The robot's connector plate has a window 108 × 28 mm, with 8 mm corner radii, through which a service engineer changes the lithium cell that keeps the encoder counts. Design the lid.

Measured from the window's centre, the 6.35 mm steel plate has two M4 threads at 60 mm left and right, on the centre line. A 1 mm nitrile gasket goes between plate and lid and will be cut to the lid's outline. Keep clear of a connector latch 74 mm to the left, screw heads 74 mm to the right and 28 mm above, and socket heads 24 mm below.

The plate faces the back of a welding cell: dust, splashed water, stray spatter and the odd boot. The lid comes off every few years. We need 400 a year.

The lid has to press a gasket evenly round a long window with only two screws, 120 mm apart, and survive spatter. I laser cut it from 3.04 mm S235, tumble it to take off the burr, and powder coat it.

The outline is 134 × 44 mm with 6 mm corners. This leaves a gasket land 8 mm wide along the long sides and 13 mm at the ends, where the screw holes need the width. It stays 7 mm inside the latch and the screw heads at the sides, and 2 mm above the socket heads.

Thickness helps the seal but does not settle it. The middle of each long side is over 60 mm from a screw, and stiffness goes with the cube of thickness: a 1.5 mm lid would bow (3.04/1.5)³ = 8 times as much under the gasket's push.

Even at 3.04 mm the lid is too limp for solid nitrile. Squeezing that by a tenth, 0.1 mm, takes about 0.4 MPa, or 6.4 N per mm of length on the two 8 mm lands. Over the 120 mm between the screws, with I = 44 × 3.04³/12 = 103 mm⁴, this would bow the lid 5 × 6.4 × 120⁴/(384 × 210,000 × 103) = 0.8 mm. The middle of the long sides would not be pressed, and splashed water could get in. So I ask the gasket's designer for soft closed-cell nitrile sponge, 2 mm thick, in place of the 1 mm gasket. A quarter's squeeze, 0.5 mm, then takes about 0.035 MPa, or 0.56 N/mm; the lid bows only 0.07 mm and presses all round. That squeeze needs only about 50 N from each screw, and a tightened M4 would crush the sponge. So I put a steel spacer, 7 mm across and 1.5 mm long, on each screw to stop the lid there. For it the gasket needs a 7 mm hole at each screw, which leaves 2.5 mm of sponge between hole and window. Gasket and spacers are pieces of their own; the model below is of the lid alone.

The two holes are 4.5 mm, an ordinary clearance for M4. The lid is flat and symmetrical, so it fits either way up.

The part in CadQuery (millimetres):

```python
"""Battery hatch."""

import cadquery as cq

CLEAR = {3: 3.4, 4: 4.5, 5: 5.5, 6: 6.6, 8: 9, 10: 11, 12: 13.5}  # ISO 273 medium

HATCH = (134, 44)
HATCH_R = 6
HATCH_SCREWS = [(-60, 0), (60, 0)]
HATCH_T = 3.04  # stiff enough for a 2 mm sponge gasket, but not for solid rubber

result = (
    cq.Workplane("XY")
    .rect(*HATCH)
    .extrude(HATCH_T)
    .edges("|Z")
    .fillet(HATCH_R)
    .faces(">Z")
    .workplane(origin=(0, 0, HATCH_T))
    .pushPoints(HATCH_SCREWS)
    .hole(CLEAR[4])
)
```
